In a crawler truck the motor's steel pinion, 14 teeth of module 0.6 with a profile shift of +0.3, drives this gear on an axis 30.3 mm away, at about 2,200 rpm and without grease. The gear is part of a slipping clutch: it turns free on two 7.96 mm bosses, each 2.7 mm long, that face each other from two 24 mm plates, and between it and each plate lies a 1 mm friction lining, a hexagon 24 mm over its flats with corners rounded to 3.5 mm, which has to turn with the gear. The plates are sprung together with 72 N and slip at about 0.4 N m; grit gets in, and we need 200 a year.

Running dry against steel at speed points to acetal, which is quiet, light and cheap to replace after grit has worn it.

The centre distance gives 2 x 30.3 / 0.6 - 14 = 87 teeth. The pinion is shifted by +0.3, so this gear takes -0.3 and the distance stays as it is. At 0.4 N m the tooth force is 0.4 / 0.0261 = 15 N. On a 5 mm face that is about 15 / (5 x 0.6 x 0.42) = 12 MPa, which acetal stands.

Each face has a hexagonal pocket 0.6 mm deep, 0.1 mm wider than the lining. The lining is held by its shape, without glue, and stands out by 0.4 mm, so the plates' faces rub only on the linings and never on the plastic. Between the pockets 3.8 mm of gear remains.

The 8 mm bore runs on both bosses. It is turned and reamed from rod, the pockets are milled, and the teeth are hobbed last.

The part in CadQuery (millimetres):

```python
"""Spur gear. It runs free on the bosses of the slipper's plates, and carries a lining in each face.
Its axis is z, and z = 0 is the middle of the truck's gearbox, so its faces lie at z = -22.5 and -27.5."""

from math import acos, cos, degrees, pi, radians, sin, tan
import cadquery as cq

BOX_HALF = 12
MODULE = 0.6
SPUR_TEETH = 87
SPUR_SHIFT = 0.3
BACKLASH = 0.06
PLATE_T, SPUR_T, SPUR_GAP = 5, 5, 5.5
SLIPPER_D = 24
SLIPPER_BOSS_D = 8
LINING_SUNK = 0.6


def polar(r, angle):
    return r * cos(radians(angle)), r * sin(radians(angle))


def flank(module, teeth, shift, backlash):
    """(radius, half the tooth's angle) from root to tip of a 20 degree involute."""
    pitch = module * teeth / 2
    base, root, tip = pitch * cos(radians(20)), pitch - module * (1.25 - shift), pitch + module * (1 + shift)
    involute = lambda r: tan(acos(base / r)) - acos(base / r)
    half = (module * (pi / 2 + 2 * shift * tan(radians(20))) - backlash) / (2 * pitch) + involute(pitch)
    return [(r, degrees(half - involute(r))) for r in (root, (root + tip) / 2, tip)]


def gear_outline(teeth, shift, z):
    (root, a1), (middle, a2), (tip, a3) = flank(MODULE, teeth, shift, BACKLASH)
    outline = cq.Workplane("XY", origin=(0, 0, z)).moveTo(*polar(root, -a1))
    for k in range(teeth):
        at = 360 * k / teeth
        if k > 0:
            outline = outline.lineTo(*polar(root, at - a1))
        outline = (
            outline.threePointArc(polar(middle, at - a2), polar(tip, at - a3))
            .lineTo(*polar(tip, at + a3))
            .threePointArc(polar(middle, at + a2), polar(root, at + a1))
        )
    return outline.close()


SPUR_FACE = -BOX_HALF - PLATE_T - SPUR_GAP


def lining_pocket(play, z, depth):
    return (
        cq.Workplane("XY", origin=(0, 0, z))
        .polygon(6, (SLIPPER_D + 2 * play) / cos(pi / 6))
        .extrude(depth)
        .edges("|Z")
        .fillet(3.5 + play)
    )


result = (
    gear_outline(SPUR_TEETH, -SPUR_SHIFT, SPUR_FACE)
    .extrude(-SPUR_T)
    .cut(lining_pocket(0.05, SPUR_FACE - SPUR_T, LINING_SUNK))
    .cut(lining_pocket(0.05, SPUR_FACE, -LINING_SUNK))
    .cut(cq.Workplane("XY", origin=(0, 0, SPUR_FACE)).circle(SLIPPER_BOSS_D / 2).extrude(-SPUR_T))
)
```
